This part hangs under a digging arm's two upper bars and carries the elbow's worm gearbox and motor. Datum: the elbow axis, midway between the bars; x toward the shoulder, z up.

- Bars: 19 mm wide, centred at y ±57.5, undersides at z -19. M4 screws come down through them at x 39 and 154. Shims of about 0.5 mm, picked at assembly, go between.
- Gearbox: underside at z -23, x ±28, 38 mm wide with its covers; M4 threads 9 deep at (±22, ±6).
- Motor bracket: foot also at z -23, with 4.5 mm holes at (51, ±15).
- Cable plug underneath at (120, 28), with M3 screws 14 mm to either side in y. A 12 mm lead hole is wanted at (92, 28).

The forearm swings past at y ±73. The gearbox can twist its mount with 18 N m about the elbow axis. One a year, for dusty work.

Gearbox and motor sit 4 mm below the bars, so the tray is a shallow channel: rims at z -19.5 under the shims, and a floor at -23. I mill it from 8 mm 6061 plate, as one cut sets the step between the two levels and no fold can spoil the gearbox's line.

The floor is 4.5 mm thick. Under the gearbox it is 40 mm wide, of which two screw holes leave 31, and the full twist gives 18 N m / 105 mm³ = 172 MPa, under three quarters of the yield. At 3 mm it would be 387 MPa and would bend.

The rims are 17.5 mm wide and tapped M4 through their full 8 mm. They end at y ±64.5, clear of the forearm. Toward the elbow only the gearbox needs carrying, so the tray narrows there to a tongue, with 8 mm radii in the corners.

The floor is tapped for bracket and plug, and has clear holes for the gearbox's screws.

The part in CadQuery (millimetres):

```python
"""Tray."""

import cadquery as cq

LEAD_HOLE = 12
BAR_H = 38
BAR_W = 19
UPPER_Y = 57.5
TRAY_BOLTS_X = (39, 154)
CASE_X = 28
CASE_Z = (-23, 36)
CASE_W = 24
SIDE_T = 7
TRAY_FLOOR, TRAY_END, TRAY_SHIM = 4.5, 168, 0.5
CLEAR = {2: 2.4, 3: 3.4, 4: 4.5, 5: 5.5, 6: 6.6}


def both(v):
    return -v, v


def grid(us, vs):
    return [(u, v) for u in us for v in vs]


CASE_FEET, MOUNT_SCREWS = grid(both(22), both(6)), grid([51], both(15))
ARM_PLUG = (16, 20, 11)
ELBOW_PLUG_AT = (120, 28)
TRAY_LEAD_HOLE = (92, 28)
TRAY_TOP = -BAR_H / 2 - TRAY_SHIM
TRAY_Z, TRAY_RIM, TRAY_TONGUE = CASE_Z[0] - TRAY_FLOOR, (UPPER_Y - BAR_W / 2 - 1, UPPER_Y + 7), CASE_W / 2 + SIDE_T + 1


def plug_screws(at):
    return [(at[0], at[1] + y) for y in both(ARM_PLUG[1] / 2 + 4)]


(inner, outer), x = TRAY_RIM, TRAY_BOLTS_X[0] - 10
side = [(-CASE_X, -TRAY_TONGUE), (x, -TRAY_TONGUE), (x, -outer), (TRAY_END, -outer)]

pocket = (
    cq.Workplane("XY")
    .box(TRAY_END + CASE_X, 2 * inner, -CASE_Z[0], centered=False)
    .translate((-CASE_X, -inner, CASE_Z[0]))
)

tray = (
    cq.Workplane("XY", origin=(0, 0, TRAY_TOP))
    .polyline(side + [(u, -v) for u, v in side[::-1]])
    .close()
    .extrude(TRAY_Z - TRAY_TOP)
    .edges("|Z and (<X or >X or <Y or >Y)")
    .fillet(3)
    .edges("|Z")
    .edges(cq.selectors.BoxSelector((x - 1, -TRAY_TONGUE - 1, TRAY_Z), (x + 1, TRAY_TONGUE + 1, TRAY_TOP)))
    .fillet(8)
    .cut(pocket)
)

# every hole goes through
tray = (
    tray.pushPoints(grid(TRAY_BOLTS_X, both(UPPER_Y))).hole(4)
    .pushPoints(CASE_FEET).hole(CLEAR[4])
    .pushPoints(MOUNT_SCREWS).hole(4)
    .pushPoints(plug_screws(ELBOW_PLUG_AT)).hole(3)
    .pushPoints([TRAY_LEAD_HOLE]).hole(LEAD_HOLE)
)

result = tray
```
